Three razor blades swing in a circle of 80 mm radius at 3,000 rpm under a robotic mower, and this part keeps fingers away from their sides and clippings off the seal above. With the blade plane as zero and the mower travelling along y, it is screwed from below to a flat face at z 17 by three 3.9 mm screws at radius 32, at 30°, 150° and 270°, and moves up and down with the blades. The motor's hub and screws need the middle free to radius 20. Under the part turns the disc that carries the blades, with bosses up to z 8.5 out to radius 60. At the highest setting fixed parts come down to z 18.4 inside radius 52.5, and walls stand 89 mm from the axis. Stones leave the blade tips at up to 25 m/s; grass must enter upright in front and leave behind. Wet, outdoors; 30,000 yearly.

Guarding and cutting pull against each other here. A skirt that came down all round would bend the grass before the blades reach it and hold the clippings in. So only the sides come down, to 3 mm below the blades over the middle 120 mm; from there the hem climbs, and at front and rear it is 9 mm above them.

The low hem runs to 60 mm each way from the axis and climbs to 9 mm by 66 mm, which closes a quarter of the circle on each side. If it ran only to 24 mm and climbed by 40 mm, it would be below the blades over only 56 mm of the 160 mm that they sweep along each side, and a finger that came in from the side ahead of or behind that would still reach them. The longer guards have a price: grass enters upright over about 110 mm instead of 150 mm, and how well the outer strips are cut has to be tried. From ahead, behind and below the blades stay open, and from the side too over the last 18.5 mm of their sweep at each end, so the rest of the mower must keep hands out there.

The inside radius of 83.7 mm at the height of the blades leaves 3.7 mm to their tips, and the outside of 86 mm stays 3 mm clear of the walls. The crown is flat where it meets its seat, and passes 1.4 mm under the fixed parts at the highest setting. Then it slopes down, but beyond radius 52 by less than 3°, which is too flat to shed wet clippings. They have to be brushed off, with the mower switched off and at its lowest setting, where the gap above the crown is widest.

PP dents where a stiffer plastic would crack under a stone, and cut grass doesn't stick to it well. The wall is about 2.2 mm. It comes from a mould that opens along the axis, parted on the stepped hem. A 50 mm hole clears the hub.

CAD program (CadQuery, mm):

```python
"""Blade shield."""

import cadquery as cq

BIG_HOLE = 4.6
CUP_R = 44.1
CUP_FLOOR = 17
SHIELD_R, SHIELD_HEM, SHIELD_SCREW_R = 86, -3, 32
SHIELD_MOUTH = [(60, SHIELD_HEM), (66, 9), (100, 9)]  # y and height of the hem, from the side guards to the open front and rear


def both(half):
    """A symmetric outline from its half on +x."""
    return [*half, *[(-x, y) for x, y in reversed(half) if x]]


def under_shield():
    """All that lies under the shield's hem."""
    profile = both([*SHIELD_MOUTH, (SHIELD_MOUTH[-1][0], -40)])
    return cq.Workplane("YZ").polyline(profile).close().extrude(120, both=True)


# A roof that rises and falls with the blades, and keeps clippings off the seal above. Only its sides come down, as finger guards:
# the grass comes in upright at the front and the clippings leave at the rear
top = CUP_FLOOR
inner_corner = (SHIELD_R - 2.7, 11.2)
outer_corner = (SHIELD_R - 0.6, 13.3)
profile = (
    cq.Sketch()
    .polygon([
        (25, top - 2.2), (CUP_R, top - 2.2), (CUP_R + 8, top - 4.4), inner_corner, (SHIELD_R - 2.2, SHIELD_HEM), (SHIELD_R, SHIELD_HEM),
        outer_corner, (CUP_R + 8.3, top - 2.2), (CUP_R + 0.3, top), (25, top), (25, top - 2.2),
    ])
    .vertices(cq.selectors.NearestToPointSelector((*inner_corner, 0)))
    .fillet(0.8)
    .reset()
    .vertices(cq.selectors.NearestToPointSelector((*outer_corner, 0)))
    .fillet(3)
    .reset()
)
screw_holes = (
    cq.Workplane("XY", origin=(0, 0, top - 4))
    .polarArray(SHIELD_SCREW_R, 30, 360, 3)
    .circle(BIG_HOLE / 2)
    .extrude(5)
)
shield = (
    cq.Workplane("XZ")
    .placeSketch(profile)
    .revolve(360, (0, 0, 0), (0, 1, 0))
    .cut(under_shield())
    .cut(screw_holes)
)

result = shield
```
